A turntable's control must know when one particular arm faces the loading side. An inductive sensor looks up at the steel deck and must see no steel at that one station.

- Pocket in the deck's underside: 40 across, 20 deep, with an M6 thread in the middle of its floor.
- Sensor: M18, flush type, range 5, its face 3 below the deck. At rest it may stand up to 6 off the pocket's centre.
- Fixing: M6 × 16 cap screw, head 6 high, on a washer 12 across and 1.6 thick.
- Nothing may stand out of the deck, and the pocket mustn't collect dirt or swarf.
- Oil and grease about. 10 a year.

The pocket does the signalling; the part only has to keep it full of something the sensor can't see. Acetal does that and stands oil. It is turned from bar, drilled and sunk in one chucking, then parted off.

It is 39.8 across, 0.1 clear all round, and 20 long, so it ends flush with the deck.

The steel screw is the catch, since it sits right over the sensor. A counterbore 13 wide and 15 deep puts the top of its head 7.4 below the surface, 10.4 from the sensor, twice the sensing range. That leaves 5 of acetal under the washer and 9.4 of thread in the deck.

CAD program (build123d, mm):

```python
"""Index plug. Marks one arm's station. Drawn upside down: z = 0 is the end flush with the deck's underside, and +z points down to the sensor."""

from build123d import *

INDEX_D, INDEX_T, INDEX_PLAY, INDEX_SINK = 40, 20, 0.2, (13, 15)
THREAD = {4: (0.7, 4.5), 5: (0.8, 5.5), 6: (1, 6.6), 8: (1.25, 9), 10: (1.5, 11), 12: (1.75, 13.5), 16: (2, 17.5), 20: (2.5, 22), 24: (3, 26), 30: (3.5, 33)}
DOWN = (Align.CENTER, Align.CENTER, Align.MAX)

with BuildPart() as plug:
    Cylinder((INDEX_D - INDEX_PLAY) / 2, INDEX_T, align=DOWN)
    CounterBoreHole(THREAD[6][1] / 2, INDEX_SINK[0] / 2, INDEX_SINK[1])

result = plug.part
```
